- Shields the cable connectors behind a foundry robot's base from splashes and hot metal drops.
- Datum: heights from the floor, distances back from the robot's turning axis.
- It fits over a connector panel 300 mm wide, whose top lip is level at height 209.
- The panel has M4 threads: on each side at (367 back, 167 high) and (392 back, 42 high), and in the lip at 364 back, 70 mm either side of the middle.
- The base's rear face leans toward the robot by 11 degrees and passes 378 back at height 6. The box must not touch it.
- Plugs and cable bends need 200 mm behind the panel.
- A separate flat plate closes the rear end, except for an arch that lets the cables out. The arch is 120 mm wide, reaches up to height 80 and is open at the bottom.
- It must come off with the cables still plugged in.
- 300 a year.

To lift off over plugged-in cables, the box has to be open underneath. That makes it a simple channel: a roof and two sides from one piece of 2 mm steel, laser cut and bent twice.

It is 305 mm wide outside and 301 mm inside, which leaves 0.5 mm of play on each side of the panel; the screws draw the sides in. A channel 300 mm inside leaves none, though both parts are folded and painted and must come apart. The end plate's designer is asked to widen the plate from 304 to 305 mm to match. The roof's underside rests on the lip at 209. The sides end 14 mm above the floor, so water runs out and the box never stands on an uneven plinth.

The front edges of the sides are cut to the 11 degree slope and stay 2 mm off the casting. The channel runs back to 623 mm from the axis, which leaves about 240 mm behind the panel at its lowest point. Two clearance holes in each side and two in the roof match the panel's threads. The rear edge is square, ready for the end plate to be welded on.

The part in CadQuery (millimetres):

```python
"""Rear box."""

import math
import cadquery as cq

CLEARANCE = 4.5
FOOT_HEIGHT = 6
REAR_HALF = 151
REAR_FOOT = 378
REAR_TOP = 210
REAR_SLOPE = 11
SHEET = 2
BOX_HALF, BOX_LOW, BOX_TOP, BOX_END = REAR_HALF + 1.5, 14, REAR_TOP + 1, 625  # the sides clear the panel by 0.5 each
BOX_SCREWS = [(367, 167), (392, 42)]
BOX_TOP_SCREWS = [(364, -70), (364, 70)]


def rear_x(z, off):
    """Where the plane "off" behind the base's sloping face passes the height z."""
    return REAR_FOOT - (z - FOOT_HEIGHT) * math.tan(math.radians(REAR_SLOPE)) + off / math.cos(math.radians(REAR_SLOPE))


def block(half, top, radius):
    """A block along the box, with its upper long edges rounded."""
    return (
        cq.Workplane("XY", origin=(330, 0, BOX_LOW))
        .box(BOX_END - SHEET - 330, 2 * half, top - BOX_LOW, centered=(False, True, False))
        .edges("|X and >Z")
        .fillet(radius)
    )


part = block(BOX_HALF, BOX_TOP, 2 * SHEET).cut(block(BOX_HALF - SHEET, BOX_TOP - SHEET, SHEET))

eave = BOX_TOP - 2 * SHEET
front = (
    cq.Workplane("XZ")
    .polyline([
        (320, BOX_LOW),
        (rear_x(BOX_LOW, 2), BOX_LOW),
        (rear_x(eave, 2), eave),
        (rear_x(eave, 2), BOX_TOP),
        (320, BOX_TOP),
    ])
    .close()
    .extrude(160, both=True)
)
side_holes = cq.Workplane("XZ").pushPoints(BOX_SCREWS).circle(CLEARANCE / 2).extrude(160, both=True)
top_holes = (
    cq.Workplane("XY", origin=(0, 0, eave))
    .pushPoints(BOX_TOP_SCREWS)
    .circle(CLEARANCE / 2)
    .extrude(3 * SHEET)
)

result = part.cut(front).cut(side_holes).cut(top_holes)
```
